All cables of a palletizing robot plug in at a box on the rear of its base.
- Datum: centre of the seat, x to the rear, z up. The seat is a milled recess of 83 x 163 mm, with a cable opening below.
- Two sockets on the rear face, centred at y -14. At z 34: opening 66 x 35 mm, M4 screws at 83 x 32 mm. At z 100: opening 86 x 35 mm, M4 screws at 103 x 32 mm. They reach 14 mm inward from that face.
- An air fitting M14 x 1.5 at y 52, z 26, and an M6 earth screw at y 52, z 58.
- A steel cable bar, 152 mm long, joins the side walls at the foot and takes the hold-down screws.
- A flat lid closes the top. Its long screws pass down inside at y ±68.
- Cables up to 15 mm thick turn downward behind the sockets.
- Dusty hall; 300 a year.

The box needs four walls, an open foot for the cables and an open top for the lid. A length of rectangular tube is exactly that, so I saw S235 tube of 160 x 80 x 4 mm and mill only its rear face. Folding sheet would add a seam and give nothing back.

The outside fits the 83 x 163 mm recess with 1.5 mm all round. Inside, 152 mm between the side walls takes the cable bar, which can be welded to this steel. Behind the sockets 62 mm remain for the cables to turn down.

The cut length is 136 mm, which leaves 18.5 mm above the upper socket's opening. The sockets' centres are 66 mm apart, so that hands can reach the plugs' levers.

The 4 mm wall takes the threads itself: over five turns for M4, four for the earth screw and more than two for the air fitting. The sockets and the air fitting need no nuts inside. Paint follows the welding.

The model, in build123d:

```python
"""Connector box."""

import math
from typing import NamedTuple
from build123d import *

def plus(a, b):
    return a[0] + b[0], a[1] + b[1]


STOCK = 3
LEAD, SEAL_LEAD = 1, 1.5  # lead-in chamfers: of bores and spigots, and of the steps that a seal enters
PITCH = {3: 0.5, 4: 0.7, 5: 0.8, 6: 1, 8: 1.25, 10: 1.5, 12: 1.75, 16: 2}
HANGING = (Align.CENTER, Align.CENTER, Align.MAX)


def section(*corners):
    """Half of a round piece, (radius, z) or (radius, z, chamfer), to be revolved about Z."""
    with BuildSketch(Plane.XZ) as sketch:
        Polygon(*chamfered(corners), align=None)
    return sketch.sketch


def chamfered(corners):
    points = []
    for k, corner in enumerate(corners):
        if len(corner) == 2:
            points.append(corner)
            continue
        for other in (corners[k - 1], corners[(k + 1) % len(corners)]):
            share = corner[2] / math.dist(corner[:2], other[:2])
            points.append((corner[0] + (other[0] - corner[0]) * share, corner[1] + (other[1] - corner[1]) * share))
    return points


def flipped(spots):
    """The same spots, seen from the other side of the piece."""
    return [(u, -v) for u, v in spots]


class Flat(NamedTuple):
    """A milled face: round (size a diameter) or oblong (size a pair); stock stands above it."""
    name: str
    face: Plane
    size: float | tuple
    stock: float = STOCK
    spots: list = [(0, 0)]
    corner: float = 12


class Bore(NamedTuple):
    """A stepped bore, (diameter, depth) from the mouth inward; grooves are (diameter, depth of the middle, width)."""
    name: str
    face: Plane
    steps: list
    spots: list = [(0, 0)]
    grooves: list = []
    lead: float = LEAD
    back: float = 0  # lead-in at the far end
    sealing: tuple = ()  # the further steps that a seal enters

    @property
    def wall(self):
        """(radius, depth) from the mouth inward."""
        corners, above = [], 0
        for k, (d, depth) in enumerate(self.steps):
            lead = SEAL_LEAD * (k in self.sealing) if k else self.lead
            corners += [(d / 2 + lead, above), (d / 2, above + lead), (d / 2, depth)]
            above = depth
        return list(dict.fromkeys(corners))

    @property
    def mouths(self):
        """Each step that has a lead-in, as a bore of its own."""
        return [self, *[Bore(self.name + ", sealing step", self.face.offset(-self.steps[k - 1][1]), self.steps[k:], self.spots, lead=SEAL_LEAD) for k in self.sealing]]

    @property
    def from_behind(self):
        """The far end's lead-in, as a bore of its own."""
        d, depth = self.steps[-1]
        return Bore(self.name, Plane(self.face.offset(-depth).origin, self.face.x_dir, -self.face.z_dir), [(d, self.back + 5)], flipped(self.spots), lead=self.back)


class Holes(NamedTuple):
    """Drilled holes. kind: "drill", "tap" or "ream"; seat: counterbore (diameter, depth); sink: countersink diameter."""
    name: str
    face: Plane
    spots: list
    d: float
    depth: float
    kind: str = "drill"
    through: bool = False
    seat: tuple = (0, 0)
    sink: float = 0
    pitch: float = 0

    @property
    def lead(self):
        return self.pitch or PITCH[self.d]

    @property
    def core(self):
        return round(self.d - self.lead + 0.01, 1)

    @property
    def drilled(self):
        return self.depth + (3 * self.lead if self.kind == "tap" and not self.through else 0)

    def places(self, lift=0):
        """Where the screws' heads bear."""
        return [self.face.location * Pos(u, v, lift - self.seat[1]) for u, v in self.spots]


def cutters(*features):
    """The metal that milled faces, bores and holes take away."""
    for f in features:
        with BuildPart() as cutter:
            if isinstance(f, Flat):
                with BuildSketch():
                    RectangleRounded(*f.size, f.corner) if isinstance(f.size, tuple) else Circle(f.size / 2)
                extrude(amount=f.stock + 1)
            elif isinstance(f, Bore):
                *wall, (r, depth) = f.wall
                revolve(section(*dict.fromkeys([(0, 0), *[(x, -z) for x, z in wall], (r, f.back - depth), (r + f.back, -depth), (0, -depth)])), Axis.Z)
                for d, middle, width in f.grooves:
                    with Locations((0, 0, -middle)):
                        Cylinder(d / 2, width)
            else:
                Cylinder(f.d / 2, f.depth, align=HANGING)
                if f.drilled > f.depth:
                    Cylinder(f.core / 2, f.drilled, align=HANGING)
                if f.seat[0]:
                    Cylinder(f.seat[0] / 2, f.seat[1], align=HANGING)
                if f.sink:
                    Cone(f.d / 2, f.sink / 2, (f.sink - f.d) / 2, align=HANGING)
        yield from (f.face.location * Pos(u, v) * cutter.part for u, v in f.spots)


def machine(*features):
    """Cuts the features, one after the other, out of the piece that is being built."""
    for feature in features:
        add(list(cutters(feature)), mode=Mode.SUBTRACT)


BOX = (80, 160, 136, 4)
CORNERS = [(1, 1), (-1, 1), (-1, -1), (1, -1)]


class Socket(NamedTuple):
    """A heavy-duty connector's panel housing with a pin insert: its length, its place on the box, and its pins."""
    long: float
    at: tuple
    columns: int
    rows: int
    pin: float

    @property
    def cut(self):
        return self.long - 27, 35

    @property
    def screws(self):
        return [(u * (self.long / 2 - 5), v * 16) for u, v in CORNERS]


SOCKETS = {"Power": Socket(93, (-14, 34), 6, 2, 4), "Signal": Socket(113, (-14, 100), 12, 6, 1.6)}
BOX_REAR = Plane((BOX[0] / 2, 0, 0), (0, 1, 0), (1, 0, 0))
AIR_INLET_AT, EARTH_AT = (52, 26), (52, 58)
BOX_HOLES = [Holes("socket screws", BOX_REAR, [plus(s.at, p) for s in SOCKETS.values() for p in s.screws], 4, BOX[3], "tap", True),
             Holes("air inlet", BOX_REAR, [AIR_INLET_AT], 14, BOX[3], "tap", True, pitch=1.5), Holes("earth screw", BOX_REAR, [EARTH_AT], 6, BOX[3], "tap", True)]


def square_tube(plane, wide, high, wall):
    with BuildSketch(plane) as tube:
        RectangleRounded(wide, high, 2 * wall)
        RectangleRounded(wide - 2 * wall, high - 2 * wall, wall, mode=Mode.SUBTRACT)
    return tube.sketch


deep, wide, high, wall = BOX
with BuildPart() as box:
    extrude(square_tube(Plane.XY, deep, wide, wall), high)
    with BuildSketch(BOX_REAR):
        for socket in SOCKETS.values():
            with Locations(socket.at):
                RectangleRounded(*socket.cut, 3.5)
    extrude(amount=-wall, mode=Mode.SUBTRACT)
    machine(*BOX_HOLES)

result = box.part
```
